High up on the pulley-side wall of a crusher's feed opening, a patch of wall is still bare and needs a wear liner. Seen from inside, the feed comes from the right.

The datum is the lower front edge of a cross-beam, the header, that meets this wall. Its front face rises from there. Its underside begins 15 mm behind and falls rearward at 7°. In front, the mouth flange passes 162 mm ahead of the datum and leans back at 58.5° to the horizontal; most stone stays below 170 mm over the datum. Behind, the joint with the tipping hood starts 241 mm back and 5 mm down, and runs down and rearward at 50°. The liners below end 96 mm under the datum.

The wall has 22 mm holes at 74 ahead and 50 down, 47 ahead and 109 up, and 177 behind and 61 down. Nuts go on outside. A swinging apron passes 47 mm from the wall. Stone rebounds and scrapes here. 100 a year.

The bare patch runs under the header and also up in front of it, so the liner becomes a boot with six corners: 522 mm long at the bottom and 264 mm high. A rectangle would either hit the header or leave the wall open where stone comes in.

Its edges follow the neighbours. It stays 3 mm from the mouth flange, the header's front and the hood's joint, 5 to 6 mm under the header's sloping underside, and 6 mm from the liners below. The hood can therefore tip without catching it.

I choose 30 mm wear steel of 450 HB, which leaves 17 mm beside the apron. Three M20 bolts sit in 38 mm bores, on cones that begin 6 mm from the back. They hold in full until 13 mm is left, so 17 mm can wear off. A 9 mm hole above each takes a nib that keeps the bolt from turning.

Plasma cutting gives this outline without tooling. At about 12 kg, one fitter can lift it.

The model, in OpenSCAD:

```openscad
// Front liner A. As built, x runs toward the feed and y up, with the back on z = 0.
// The datum, the header's lower front edge, then lies at [-247, 2133].
// The points below are [rearward, up]; the last line mirrors them for this wall.

$fn = 96;
eps = 0.01;

LINER = 30;
LINER_GAP = 6;
CLEAR = 22;  // for an M20 bolt
LINER_SEAT = 38;
LINER_LAND = 6;  // from a liner's back to the cone that the head bears on; it holds in full until 13 of the plate are left
NIB_HOLE = [9, 13];
MOUTH = [-329, 1480];
MOUTH_ANGLE = 58.5;
MOUTH_T = 12;
HEADER = [247, 2133];
HEADER_T = 15;
SOFFIT_ANGLE = -7;
SPLIT = [[850, 1697], [488, 2128]];  // where hood and front housing meet
SIDE_LINER_DROP = 35;  // the side liners end under the header
TILE_Z = [2040, 2310];
BOLTS = [[173, 2083], [424, 2072], [200, 2242]];

LINER_CONE = LINER_LAND + (LINER_SEAT - CLEAR) / 2;

// The point so far ahead of another at an angle, and so far to the left.
function step(point, angle, ahead, left = 0) =
    point + ahead * [cos(angle), sin(angle)] + left * [-sin(angle), cos(angle)];

function heading(a, b) = atan2(b[1] - a[1], b[0] - a[0]);

function at_height(point, angle, z) = [point[0] + (z - point[1]) / tan(angle), z];

function at_depth(point, angle, y) = [y, point[1] + (y - point[0]) * tan(angle)];

// A bolt's bore, with the cone and the recess for its head.
module seat(thickness) {
    bore = CLEAR / 2;
    rotate_extrude()
        polygon([
            [0, -eps], [bore, -eps], [bore, LINER_LAND],
            [LINER_SEAT / 2, LINER_CONE], [LINER_SEAT / 2, thickness + eps], [0, thickness + eps]
        ]);
}

// A wear plate with its back on z = 0. The bolts' heads bear near the back, each with its nib toward +y.
module liner(shape, bolts, thickness = LINER) {
    difference() {
        linear_extrude(thickness) polygon(shape);
        for (bolt = bolts) translate(bolt) {
            seat(thickness);
            translate([0, NIB_HOLE[1], -eps])
                cylinder(d = NIB_HOLE[0], h = thickness + 2 * eps);
        }
    }
}

module left_front_liner_a() {
    half = LINER_GAP / 2;
    bottom = TILE_Z[0] + half;
    top = TILE_Z[1] - half;
    split_angle = heading(SPLIT[0], SPLIT[1]);
    split = step(SPLIT[0], split_angle, 0, half);
    mouth = step(MOUTH, MOUTH_ANGLE, 0, -MOUTH_T - half);
    soffit = step([HEADER[0] + HEADER_T, HEADER[1]], SOFFIT_ANGLE, 0, -LINER_GAP);
    header = HEADER[0] - half;

    liner([
        at_height(mouth, MOUTH_ANGLE, bottom),
        at_height(split, split_angle, bottom),
        at_height(split, split_angle, HEADER[1] - SIDE_LINER_DROP),
        at_depth(soffit, SOFFIT_ANGLE, header),
        [header, top],
        at_height(mouth, MOUTH_ANGLE, top)
    ], BOLTS);
}

mirror([1, 0, 0]) left_front_liner_a();
```
